- Takes the push of two lift rams and passes it to the two rails of a rising mast.
- Datum: the rails' rear faces (y = 0), the mast's middle (x = 0), and the rams' rod ends (z = 0).
- Rails: structural steel channels whose rear flanges cover x = 141 to 191 on each side.
- Rams: at x = ±165, y = −27.5. Each rod is 30 mm in diameter and has an M12 thread, 28 mm deep, in its end.
- Load: up to 22.6 kN upward from each ram.
- A fixed cross tie stands at y = −76.5; the piece rises past it and must keep 25 mm away for fingers.
- Lift chains run outside, so stay within x = ±200.
- The rams must come off without cutting.
- 60 a year.

The rams stand right behind the rear flanges, so the push goes almost straight into the rails. What remains is the 27.5 mm between ram and rail face. It makes 22.6 x 27.5 = 620 N m on each side, which tries to peel the bar off the rails. Over a height of 80 mm that is a pair of forces of about 8 kN, so the bar stands upright: 80 mm high and 50 mm deep. The 50 mm also leaves 26.5 mm to the tie.

I saw one bar of S355 to 382 mm, flush with the rails' outer sides, and weld it to both. Two separate blocks would carry the load too, but one bar also holds the rails square and evens out unequal rams.

Two 13.5 mm holes run down through it for long M12 screws into the rod ends. The hole centres lie 2.5 mm off the bar's middle, because that is where the rams are.

The model, in CadQuery:

```python
"""Crosshead. z runs along the bar, from its end at the brief's x = -191; x points to the rails and y up, both from the middle of the bar's section."""

import cadquery as cq

RAIL_W = 111
MAST_Y = 705
MAST_BACK = MAST_Y - RAIL_W / 2
INNER_X = 191
CROSSHEAD_H = 80
CROSSHEAD_T = 50
RAM_X = 165
RAM_Y = 622
CLEAR = {3: 3.4, 4: 4.5, 5: 5.5, 6: 6.6, 8: 9, 10: 11, 12: 13.5, 16: 17.5}
SIDES = (1, -1)

head = (
    cq.Workplane("XY")
    .rect(CROSSHEAD_T, CROSSHEAD_H)
    .extrude(2 * INNER_X)
    .copyWorkplane(cq.Workplane("XZ", origin=(0, -CROSSHEAD_H / 2, 0)))
    .pushPoints([(RAM_Y - MAST_BACK + CROSSHEAD_T / 2, INNER_X + side * RAM_X) for side in SIDES])
    .hole(CLEAR[12])
)

result = head
```
